Driven and guiding: this wheel pushes a gantry along a 16 mm square rail and keeps it on line, within 2 mm either way.

Datum is the wheel's mid-plane. The axle's centre is 40 mm above the rail's top and 56 mm above the strip beneath. The axle is 25 mm in diameter, with an 8 x 7 key 28 mm long that lies from 7 to 35 mm outboard. The fork's outer plate is 40 mm outboard; a sprocket on the same axle starts about 22 mm inboard. The wheel must not creep along the axle.

It carries up to 3,740 N and 50 N m, starting and stopping all shift in cement dust. One per machine, 120 machines a year.

The tread is 80 mm in diameter, set by the axle height. A 19 mm groove leaves the rail 1.5 mm each side, inside the 2 mm allowed. Flanges 95 mm across stand 7.5 mm down beside the rail.

The rim is 40 mm wide, but the key lies mostly outboard of it, so a hub 16 mm long goes on that side. It ends 36 mm out, 4 short of the fork. At 50 N m the key pushes with 4,000 N on about 20 x 3 mm of straight flank: 67 MPa, easy for C45.

A set screw over the key stops the wheel creeping. The hub's 48 mm diameter leaves 8.2 mm of metal above the keyway for its M8 thread, and the screw is reached beside the rim. The blank is turned from bar, and the keyway is broached right through the 25 mm bore.

The model, in build123d:

```python
"""Drive wheel. z = 0 is the rim's inboard face, 20 mm inboard of the mid-plane; z runs outboard, toward the hub."""

from collections import namedtuple
from build123d import *

X = Vector(1, 0, 0)
ON_END = (Align.CENTER, Align.CENTER, Align.MIN)
Key = namedtuple("Key", "w h shaft hub screw")
KEY = {25: Key(8, 7, 4, 3.3, 8), 30: Key(8, 7, 4, 3.3, 8), 35: Key(10, 8, 5, 3.3, 8)}
TREAD_D, WHEEL_D, WHEEL_W, GROOVE_FLARE = 80, 95, 40, 2.5
GROOVE_W = 19
HUB_SEAT_D = 25
WHEEL_HUB_D, WHEEL_HUB_L = 48, 16


def turned(*profile):
    """The body of revolution about z of a profile of (radius, z)."""
    with BuildPart() as part:
        with BuildSketch(Plane.XZ):
            Polygon(*profile, align=None)
        revolve(axis=Axis.Z)
    return part.part


def tread_profile(groove):
    """The grooved rim, from z = 0 to the wheel's width; it runs on 16 mm square bar."""
    r, w, flange = WHEEL_D / 2, WHEEL_W, (WHEEL_W - groove) / 2
    return [(r - 1.5, 0), (r, 1.5), (r, flange - GROOVE_FLARE), (TREAD_D / 2, flange),
            (TREAD_D / 2, w - flange), (r, w - flange + GROOVE_FLARE), (r, w - 1.5), (r - 1.5, w)]


def keyed(body, bore, length, screw_at):
    """A hub with an H7 bore, a DIN 6885 keyway toward +x and a set screw over the key."""
    key = KEY[bore]
    with BuildPart() as part:
        add(body)
        add(turned((0, 0), (bore / 2 + 0.5, 0), (bore / 2, 0.5), (bore / 2, length - 0.5), (bore / 2 + 0.5, length), (0, length)), mode=Mode.SUBTRACT)
        Box(bore / 2 + key.hub, key.w, length, align=(Align.MIN, Align.CENTER, Align.MIN), mode=Mode.SUBTRACT)
        with Locations(Plane((0, 0, screw_at), z_dir=X)):
            Cylinder(key.screw / 2, 2 * bore, align=ON_END, mode=Mode.SUBTRACT)
    return part.part


DRIVE_WHEEL_L, WHEEL_SCREW_AT = WHEEL_W + WHEEL_HUB_L, WHEEL_W + WHEEL_HUB_L / 2
groove = GROOVE_W

hub = WHEEL_HUB_D / 2
blank = turned((0, 0), *tread_profile(groove), (hub, WHEEL_W), (hub, DRIVE_WHEEL_L - 1), (hub - 1, DRIVE_WHEEL_L), (0, DRIVE_WHEEL_L))

result = keyed(blank, HUB_SEAT_D, DRIVE_WHEEL_L, WHEEL_SCREW_AT)
```
